A tilting camera on a survey drone sits in a two-part housing; this is the half on the motor's side. Set the datum where the tilt axis x crosses the joint between the halves, with z up. The 170 g camera block fills x ±20, y −21 to +23 and z −27 to +25 mm, and is glued in. Its lenses look down at y = −8 (28 mm across) and y = +17 (12 mm across), and reach z = −45.5 and −44. The other half is held on by two 2.9 × 13 mm tapping screws at y = ±33, z = 14, which reach x = 9. The motor's face lies at x = 36, with three M3 threads on a 24 mm circle and a cable bore in its middle. The housing tilts from −55° to +110° at 60°/s, under a bridge 63 mm above the axis. The motor gives 0.3 N m at peak, and flight loads reach 3.8 g. Fifty are made a year.

A ball about the tilt axis keeps the same clearance at every angle. The camera block's furthest corner lies √(20² + 23² + 27²) = 41 mm from the centre. An inner radius of 45.5 mm leaves almost 5 mm there, and a 2.5 mm wall brings the outside to 48 mm, 15 mm clear of the bridge. The lenses pass through the wall, and their rims stand up to √(22² + 45.5²) − 48 = 2.5 mm out of the ball; at +110° they rise only to z = 36, well below the bridge.

Printing in PA12 gives the shell, posts and ribs in one piece without a mould, which suits 50 a year. The load is small: 0.17 × 9.81 × 3.8 = 6.3 N from the camera, and 0.3 / (3 × 0.012) = 8.3 N at each of the motor's screws at peak torque.

A flat at x = 36, 3 mm thick, takes the motor on three 3.4 mm holes, with an 8 mm hole for the cable. Two ribs end at x = 20.1 and form the glued seat for the camera's side. Two 9 mm posts with 2.3 mm pilot holes take the screws from the other half. The lens openings leave 0.3 mm all round.

CAD program (build123d, mm):

```python
"""Driven ball half."""

import math
from build123d import *

SIDES = (1, -1)  # either side of the tilt axis, along y
BALL_R = 48
BALL_FLAT = 36
TILT_CIRCLE = 24


def block(x0, x1, y0, y1, z0, z1):
    return Solid.make_box(abs(x1 - x0), abs(y1 - y0), abs(z1 - z0), Plane((min(x0, x1), min(y0, y1), min(z0, z1))))


def rod(a, b, d):
    a, b = Vector(a), Vector(b)
    return Solid.make_cylinder(d / 2, (b - a).length, Plane(a, z_dir=b - a))


def circle_of(d, count, start=45):
    return [(d / 2 * math.cos(t), d / 2 * math.sin(t)) for t in (math.radians(start + 360 * k / count) for k in range(count))]


BALL_WALL = 2.5
BALL_SCREWS = ((-33, 14), (33, 14))
LENSES = ((-8, 28, 45.5), (17, 12, 44))  # y, diameter, reach
s = 1

with BuildPart() as room:
    Sphere(BALL_R - BALL_WALL, rotation=(0, 90, 0))
    add(block(-s, s * (BALL_FLAT - 3), -60, 60, -60, 60), mode=Mode.INTERSECT)
    add([rod((-s * 2, y, z), (s * 50, y, z), 9) for y, z in BALL_SCREWS], mode=Mode.SUBTRACT)
    add([block(s * 20.1, s * 40, j * 16, j * 20, -16, 16) for j in SIDES], mode=Mode.SUBTRACT)  # the camera's cradle
    if s < 0:
        add(rod((-26, 0, 0), (-40, 0, 0), 19), mode=Mode.SUBTRACT)
with BuildPart() as half:
    Sphere(BALL_R, rotation=(0, 90, 0))
    add(block(0, s * BALL_FLAT, -60, 60, -60, 60), mode=Mode.INTERSECT)
    add(room.part, mode=Mode.SUBTRACT)
    add([rod((0, y, -30), (0, y, -60), d + 0.6) for y, d, _ in LENSES], mode=Mode.SUBTRACT)
    for y, z in BALL_SCREWS:
        add([rod((-1, y, z), (12, y, z), 2.3)] if s > 0 else [rod((1, y, z), (-5, y, z), 3.3), rod((-4, y, z), (-50, y, z), 6.2)], mode=Mode.SUBTRACT)
    holes = [(0, 0, 8), *((*p, 3.4) for p in circle_of(TILT_CIRCLE, 3, 90))] if s > 0 else [(0, 0, 12.1)]
    add([rod((s * 22, y, z), (s * 40, y, z), d) for y, z, d in holes], mode=Mode.SUBTRACT)

result = half.part
```
